- Closes the front of a hollow column and forms the ledge on which steel tubes land.
- Fits between two side walls 50.6 mm apart and is welded to both. Datum: the outer corner where ledge and front face meet at 90°. The walls' ledge runs 152 mm back from it, the front at least 575 mm down.
- Carries two plastic linings, 20 mm wide, on its centreline, each held by two M5 screws that reach 8.7 mm below the steel's face. On the ledge they sit 28.5 and 115.5 mm from the corner; on the front, 20 and 107 mm down.
- Up to 1.3 kN of tubes rests on the ledge, and they arrive with a knock.
- The inside can't be reached once the column is welded. A 30 mm axle crosses it from wall to wall, its centre 28 mm back from the corner and 27 mm down.
- Needed: 240 a year.

With the inside closed, nuts are out, so the sheet itself must hold the M5 screws. 4.76 mm of S235 gives nearly six turns of thread and still folds easily. The screws' tips stand free behind it, the nearest 3.3 mm above the axle.

One strip, laser-cut and bent once, makes both faces. Two strips would need a weld along the corner, just where tubes roll over. The legs are 152 and 575 mm, and the width of 50.6 mm fills the gap between the walls. The inside radius is 6 mm, so the outside is 10.8 mm, and the side walls' corners are cut to suit.

Strength isn't a problem over such a short span: 1.3 kN in the middle of 50.6 mm makes 16 N m, which is about 87 MPa if a 50 mm length of the ledge shares it. The welds along both edges stiffen it further against the knocks.

CAD program (build123d, mm):

```python
"""Step web.

The outer corner of ledge and front lies at x 322, y 925. The ledge runs back along +X, the front down along -Y, and z runs from wall to wall.
"""

import math
from collections import defaultdict, namedtuple
from build123d import *

T3, T5, T6, T10, T13, T16 = 3.04, 4.76, 6.35, 9.53, 12.7, 15.88  # plate in inch gauges
BEND_R = {T3: 4, T5: 6, T6: 8}
COARSE = {4: 0.7, 5: 0.8, 6: 1, 8: 1.25, 10: 1.5, 12: 1.75, 16: 2, 24: 3}
DRILL_POINT = 0.3  # height of a drill's point over its diameter
LEAN, ARM_LEAN = 25, 20
FOOT_SPAN = 850


def polar(centre, radius, angle):
    return centre[0] + radius * math.cos(math.radians(angle)), centre[1] + radius * math.sin(math.radians(angle))


def ab(y, z):
    """An upright point, on the column."""
    return polar(polar((0, 0), y, LEAN), z, 90 + LEAN)


def row(first, last, count):
    return [first + (last - first) * k / (count - 1) for k in range(count)]


def grid(centre, across, along):
    return [(centre[0] + i * across / 2, centre[1] + j * along / 2) for i in (-1, 1) for j in (-1, 1)]


def pair(centre, apart, angle):
    return [polar(centre, side * apart / 2, angle) for side in (-1, 1)]


ARM_GAP = 63.5
BEAM_TOP = 190
ARM_ROOT_Y = 105
FLANGE_BOLTS = grid((0, 0), 132, 60)


def on_arm(along, out):
    return polar(polar((ARM_ROOT_Y, BEAM_TOP), along, 90 + ARM_LEAN), out, 180 + ARM_LEAN)


PAD_BOLTS = grid((0, 0), 132, 52)
COLUMN_HALF, SIDE_T = 38, T13
COLUMN_GAP = 2 * (COLUMN_HALF - SIDE_T)
FRONT = 322
RISER = 474
STEP = 925
HEAD_TOP = 1198
STEP_WEB = [(RISER, STEP), (FRONT, STEP), (FRONT, 350)]
WINCH = (589, 500)
ELEVATOR = (550, 721)
TRANSFER = (1196, 1077)
STOP_BRACKET = [(447, 358), (398, 358), (398, 305)]
BUFFER_A = 428
SLING_X = -128
ROLLER_L = 89
ROLLER_SEAT = COLUMN_HALF - SLING_X - ROLLER_L / 2
END_PLAY = 0.5
AXLE_L = ROLLER_SEAT + ROLLER_L + END_PLAY
CORE_D = 84
CORE_L = 85
SPIGOT_D = 60
SPIGOT_L = 2.5
REEL_DRUM = [(SPIGOT_D, SPIGOT_L), (CORE_D, SPIGOT_L + CORE_L), (SPIGOT_D, 2 * SPIGOT_L + CORE_L)]
DRUM_L = REEL_DRUM[-1][1]
CORE_FLAT = 27
CLAMP_SCREWS = pair((0, 0), 50, 0)
Shafting = namedtuple("Shafting", "d span_d outside engage gap pin key_w key_h key_t")  # keys to DIN 6885
HEAVY = Shafting(40, 38.1, 58, 32, 34, 12, 12, 8, 5)  # spans are inch bar
LIGHT = Shafting(25, 23.81, 42, 24, 26, 8, 8, 7, 4)  # the gap lets a span back out of its sleeve between standing stations
Shell = namedtuple("Shell", "outside screws seat")  # half of a split coupling: its screws' distance from the axis, and their heads' from the split
SHELLS, SHELL_SLIT, SHELL_SCREWS = {HEAVY: Shell(64, 24.5, 12), LIGHT: Shell(46, 17.5, 7)}, 1, 4
Unit = namedtuple("Unit", "bore ring width bolts bolt ear flange height reach")  # oval flange units to ISO 3228
UNIT_40 = Unit(40, 53, 100, 144, 12, 16, 14, 34, 44)
UNIT_25 = Unit(25, 37, 68, 99, 10, 14, 12, 26, 36)
BAR_T = 20.637
BLOCK_BOLTS = 76
CHAIN_P = 12.7
TEETH = 18
PITCH_R = CHAIN_P / 2 / math.sin(math.pi / TEETH)
LIFT_LINKS, TRANSFER_LINKS = 33, 52  # pitches between the wheels
LIFT_IDLER = polar(ELEVATOR, LIFT_LINKS * CHAIN_P, 90)
TRANSFER_IDLER = polar(TRANSFER, TRANSFER_LINKS * CHAIN_P, 180)
TAKEUP_SLOT_X = 62
TAKEUP_SLOTS = 26
JACK_H = 13
DOG_REACH = 38
DOG_SCREWS = 44
DOG_W = 64
LINK_LUG = 13.9
LIFT_DOG = (ELEVATOR[0] - PITCH_R, ELEVATOR[1] + 26.5 * CHAIN_P)
TRANSFER_DOG = (TRANSFER_IDLER[0] + 1.5 * CHAIN_P, TRANSFER[1] + PITCH_R)
RAIL_PITCH = 60
RUNNER_H = 30
SEAT_DEPTH = 1.6
RAIL_X = COLUMN_HALF - SEAT_DEPTH
SLIDE_X = RAIL_X + RUNNER_H
Rail = namedtuple("Rail", "start angle length runners")  # runners: how far along the blocks stand
LIFT_RAIL = Rail((385, 376), 90, 536, (299, 449))
TRANSFER_RAIL = Rail((RISER, 1150), 0, 730, (42, 120))
SEPARATOR_RAIL = Rail((670, 1150), 0, 400, (200, 350))
LIFT_DOWN, LIFT_UP, TRANSFER_TRAVEL, STROKE = 254, 35, 565, 150
LIFT_UNDER = 4
LIFTER_TOP = STEP + LIFT_DOWN - LIFT_UNDER
STOP_TIP = 1303
SEPARATOR_X = 104
SEPARATOR_FRONT = 495
SEPARATOR_LOW = 1044
SEPARATOR_TOP = 1187
SLOT_B = 1107
GROOVE_DEPTH = 3
YOKE_A = 748
YOKE_W = 47.625
YOKE_D = 38.1
YOKE_TOE = 16
YOKE_X = SEPARATOR_X + GROOVE_DEPTH - YOKE_W / 2
YOKE_SCREWS = pair((YOKE_A + YOKE_D / 2, SLOT_B), 18, 0)
RAM_B = 1067
RAM_H = 36
RAM_NOSE = 30
ROD_THREAD = 24
RAM_L = 105 + STROKE
FLOAT_L = 38
FLOAT_THREAD = 14
RAM_A = YOKE_A + YOKE_TOE + FLOAT_L + ROD_THREAD - FLOAT_THREAD + RAM_NOSE
RAM_FEET = grid((RAM_L / 2, 0), RAM_L + 56, 36)
STRIP_T = 8
STRIP_END = 28
SHORT_STRIP, RISER_STRIP, HEAD_STRIP, LIFTER_STRIP, STOP_STRIP = (143, 2), (272, 3), (615, 4), (325, 3), (100, 2)
Lining = namedtuple("Lining", "piece strip start angle")  # the strip runs from start at that angle, its face to the left
STEP_LININGS = [Lining("Short strip", SHORT_STRIP, (FRONT, STEP + STRIP_T - SHORT_STRIP[0]), 90), Lining("Short strip", SHORT_STRIP, (FRONT + 0.5, STEP), 0)]
HEAD_LININGS = [Lining("Riser strip", RISER_STRIP, (RISER, HEAD_TOP + STRIP_T - RISER_STRIP[0]), 90), Lining("Head strip", HEAD_STRIP, (RISER + 0.5, HEAD_TOP), 0)]
LIFTER_LININGS = [Lining("Lifter strip", LIFTER_STRIP, (FRONT, LIFTER_TOP + STRIP_T - LIFTER_STRIP[0]), 90), Lining("Short strip", SHORT_STRIP, (FRONT + 0.5, LIFTER_TOP), 0)]
STOP_LININGS = [Lining("Stop strip", STOP_STRIP, (RISER, STOP_TIP - STOP_STRIP[0]), 90)]
SEPARATOR_LININGS = [Lining("Short strip", SHORT_STRIP, (SEPARATOR_FRONT, SEPARATOR_LOW), 90)]
SENSOR_X = SEPARATOR_X + T10
STANDOFF_L = 75
Eye = namedtuple("Eye", "x a reach outline centre size screws")  # outline and centre: (out from x, b)
TOP_EYE = Eye(SENSOR_X, 586, 90, [(0, SEPARATOR_LOW), (24, SEPARATOR_LOW), (90, 1158), (90, 1186), (0, 1186)], (50, 1172), (80, 28), [(612, 1075), (612, 1140)])  # its tip ends at the separator's edge
STEP_EYE = Eye(COLUMN_HALF + STANDOFF_L, 504, 72, [(0, 964), (16, 964), (72, 1018), (50, 1018), (50, 1040), (0, 1040)], (31, 1029), (38, 22), [(531, 974), (531, 1002)])  # on the column, behind the riser
LIFT_PROBE, TRANSFER_PROBE = (426, 405), (490, 1155)
MINI_SCREWS = pair((3, 0), 20, 90)
BEAM, EARLY = 13, 15  # the beams run this high over the strips; the travel switches trip this far before the end
STEP_BEAM, HEAD_BEAM = (488, STEP + STRIP_T + BEAM), (1138, HEAD_TOP + STRIP_T + BEAM)
LIFT_END, TRANSFER_END = (509, LIFT_DOG[1] + DOG_W / 2 + LIFT_UP - EARLY), (TRANSFER_DOG[0] + DOG_W / 2 + TRANSFER_TRAVEL - EARLY, TRANSFER_DOG[1])
HOME_BRACKET = [(0, 968), (0, 1022), (-62, 1022), (-62, 1172)]  # (x from the column's side, b)
HOME_OUTLINE = [(580, 968), (615, 968), (615, 1050), (506, 1172), (475, 1172), (475, 1140), (580, 1040)]
HOME_SCREWS = [(597, 978), (597, 1000)]
LIMIT_FOOT = [(898, 162), (898, 270)]
JUNCTION = (525, 972)
VALVE = (700, 985)
CONNECTOR = (712, 650)
JUNCTION_EARS, VALVE_EARS, CONNECTOR_EARS = [(47, 28), (-28, -47)], [(-57, -12), (57, -12)], [(-65, 32), (65, 32)]
TRUNK_A = 368
SADDLES_B = (520, 690)
SADDLE_EAR = 22
STOP_BOX_AT = 930
STOP_BOX_EARS = [(-17, -40), (17, 40)]
X, Y, Z = Vector(1, 0, 0), Vector(0, 1, 0), Vector(0, 0, 1)
BASE = (Align.CENTER, Align.CENTER, Align.MIN)
CUT = Mode.SUBTRACT
Tap = namedtuple("Tap", "at along d depth blind pitch")


def tap(at, along, d, depth, blind=False, pitch=None):
    return Tap(Vector(at), along, d, depth, blind, pitch or COARSE[d])


def through(points, d, t, pitch=None):
    """Tapped holes through a plate of thickness t."""
    return [tap((*p, t), -Z, d, t, pitch=pitch) for p in points]


def rail_holes(rail):
    count = int((rail.length - 40) // RAIL_PITCH) + 1
    end = (rail.length - (count - 1) * RAIL_PITCH) / 2
    return row(end, rail.length - end, count)


def rail_points(rail):
    return [polar(rail.start, along, rail.angle) for along in rail_holes(rail)]


def strip_holes(strip):
    return row(STRIP_END, strip[0] - STRIP_END, strip[1])


def lining_taps(linings, z, wall=None):
    """M5 holes under wear strips: through a web of that wall, or blind in a plate's edge."""
    return [tap((*polar(one.start, along, one.angle), z), Vector(polar((0, 0), 1, one.angle - 90)), 5, wall or 11, not wall) for one in linings for along in strip_holes(one.strip)]


def takeup_points(idler, angle):
    return pair(polar(idler, -TAKEUP_SLOT_X, angle), TAKEUP_SLOTS, angle + 90)


def dog_points(pins, angle):
    return pair(polar(pins, -DOG_REACH, angle), DOG_SCREWS, angle + 90)


def mini_points(centre, angle):
    return [polar(polar(centre, u, angle), v, angle + 90) for u, v in MINI_SCREWS]


def coupling_length(line):
    return 2 * line.engage + line.gap


def shell_screws(line):
    return [(k + 0.5) * coupling_length(line) / SHELL_SCREWS for k in range(SHELL_SCREWS)]


WINCH_BOLTS = pair(WINCH, UNIT_40.bolts, 90 + LEAN)
BOX_EARS = [(c[0] + u, c[1] - v) for c, ears in ((JUNCTION, JUNCTION_EARS), (VALVE, VALVE_EARS), (CONNECTOR, CONNECTOR_EARS)) for u, v in ears]
TAPS = {
    "Arm sole": through([(0, 0)], 24, T16),
    "Arm web": [tap((*on_arm(STOP_BOX_AT + v, 0), ARM_GAP / 2 + u), Vector(polar((0, 0), 1, 180 + ARM_LEAN)), 5, T5) for u, v in STOP_BOX_EARS],
    "Column sole": through([(0, FOOT_SPAN)], 24, T16),
    "Column flange": through(FLANGE_BOLTS, 12, T16),
    "Lifter side": [
        *through(WINCH_BOLTS, 12, SIDE_T),
        *through([LIFT_PROBE], 12, SIDE_T, pitch=1),
        *through([*pair(TRANSFER, UNIT_25.bolts, 90), *(ab(*p) for p in LIMIT_FOOT)], 10, SIDE_T),
        *through(pair(ELEVATOR, BLOCK_BOLTS, 90) + takeup_points(LIFT_IDLER, 90), 8, SIDE_T),
        *through([(RAM_A + u, RAM_B + v) for u, v in RAM_FEET], 8, SIDE_T),
        *through(rail_points(LIFT_RAIL) + rail_points(SEPARATOR_RAIL) + STEP_EYE.screws, 5, SIDE_T),
        *through([p for centre in (STEP_BEAM, HEAD_BEAM, LIFT_END) for p in mini_points(centre, 0)], 4, SIDE_T),
    ],
    "Reel side": [
        *through(WINCH_BOLTS, 12, SIDE_T),
        *through(pair(ELEVATOR, UNIT_25.bolts, 90), 10, SIDE_T),
        *through(pair(TRANSFER, BLOCK_BOLTS, 90 + LEAN) + takeup_points(TRANSFER_IDLER, 180), 8, SIDE_T),
        *through(rail_points(TRANSFER_RAIL) + HOME_SCREWS + BOX_EARS + [(TRUNK_A - SADDLE_EAR, b) for b in SADDLES_B], 5, SIDE_T),
        *through(mini_points(TRANSFER_END, -90), 4, SIDE_T),
    ],
    "Step web": lining_taps(STEP_LININGS, COLUMN_GAP / 2, T5),
    "Head web": lining_taps(HEAD_LININGS, COLUMN_GAP / 2, T5),
    "Stop bracket": [tap((BUFFER_A, STOP_BRACKET[0][1], SLIDE_X - COLUMN_HALF + T13 / 2), -Y, 6, T6)],
    "Jack lug": through([(0, JACK_H)], 8, T10),
    "Buffer lug": through([(0, JACK_H)], 6, T13),
    "Drive dog": through([(-LINK_LUG, 0)], 4, T6),
    "Roller axle": [tap((0, 0, AXLE_L), -Z, 10, 19, True)],
    "Reel drum": [tap((CORE_D / 2, 0, DRUM_L / 2), -X, 6, (CORE_D - HEAVY.d) / 2), *(tap((0, CORE_FLAT, DRUM_L / 2 + z), -Y, 6, CORE_FLAT - HEAVY.d / 2 + 1) for z, _ in CLAMP_SCREWS)],
    **{name: [tap((SHELL_SLIT / 2, -SHELLS[line].screws, z), X, 6, SHELLS[line].screws + 1) for z in shell_screws(line)] for name, line in (("Large shell", HEAVY), ("Small shell", LIGHT))},
    "Take-up block": through([(0, 0)], 16, BAR_T),
    "Lifter plate": lining_taps(LIFTER_LININGS, T13 / 2) + through(dog_points(LIFT_DOG, 0), 8, T13),
    "Transfer carriage": lining_taps(STOP_LININGS, T13 / 2) + through(dog_points(TRANSFER_DOG, -90), 8, T13),
    "Separator plate": lining_taps(SEPARATOR_LININGS, T10 / 2) + through(TOP_EYE.screws, 5, T10),
    "Separator yoke": [
        tap((COLUMN_HALF + RAM_H - YOKE_X, -YOKE_D / 2, RAM_B - SEPARATOR_LOW), Y, 12, YOKE_TOE, pitch=1.25),
        *(tap((YOKE_W / 2, a - YOKE_A - YOKE_D / 2, b - SEPARATOR_LOW), -X, 8, 20, True) for a, b in YOKE_SCREWS),
    ],
    "Home bracket": [tap((HOME_BRACKET[-1][0], TRANSFER_PROBE[1], HOME_OUTLINE[1][0] - TRANSFER_PROBE[0]), -X, 12, T6, pitch=1)],
    "Tie pad": through(PAD_BOLTS, 10, T13),
    "Stand pad": through([(0, 0)], 16, T13),
    **{name: [tap((0, out, SEPARATOR_TOP - b), X, 4, T5) for out, b in pair(eye.centre, eye.size[0] - 16, 0)] for name, eye in (("Top sensor bracket", TOP_EYE), ("Step sensor bracket", STEP_EYE))},
}


def outline(points, radius=0, radii=None):
    """A polygon with rounded corners; radii gives single corners a radius of their own."""
    turn = sum(p[0] * q[1] - q[0] * p[1] for p, q in zip(points, [*points[1:], points[0]]))
    with BuildSketch() as sketch:
        Polygon(*(points if turn > 0 else points[::-1]), align=None)
        for k, point in enumerate(points):
            if r := (radii or {}).get(k, radius):
                fillet(sketch.vertices().sort_by_distance((*point, 0))[0], r)
    return sketch.sketch


def bent(line, t):
    """The section of sheet that is bent along a line; the metal lies to the line's left."""
    ways = [(Vector(q) - Vector(p)).normalized() for p, q in zip(line, line[1:])]
    far, radii = [], {}
    for k, point in enumerate(line):
        before, after = ways[max(k - 1, 0)], ways[min(k, len(ways) - 1)]
        far.append(tuple(Vector(point) + Z.cross(before + after) * t / (1 + before.dot(after)))[:2])
        if 0 < k < len(ways):
            left = before.cross(after).Z > 0
            radii[k], radii[2 * len(line) - 1 - k] = BEND_R[t] + t * left, BEND_R[t] + t * (not left)
    return outline([*line, *far[::-1]], radii=radii)


def at(origin, z=Z, x=None):
    """A place whose own Z and X point as given."""
    return Location(Plane(origin, x_dir=x, z_dir=z))


def tapped(piece):
    """Cuts a piece's tapped holes; a blind one runs on as its core hole, with the drill's point."""
    kinds = defaultdict(list)
    for one in TAPS[piece]:
        kinds[one[2:]].append(at(one.at, one.along))
    for (d, depth, blind, pitch), mouths in kinds.items():
        with Locations(*mouths):
            Cylinder(d / 2, depth, align=BASE, mode=CUT)
            if blind:
                Cylinder((d - pitch) / 2, depth + 3 * pitch, align=BASE, mode=CUT)
                with Locations((0, 0, depth + 3 * pitch)):
                    Cone((d - pitch) / 2, 0, DRILL_POINT * (d - pitch), align=BASE, mode=CUT)


with BuildPart() as web:
    extrude(bent(STEP_WEB, T5), COLUMN_GAP)
    tapped("Step web")

result = web.part
```
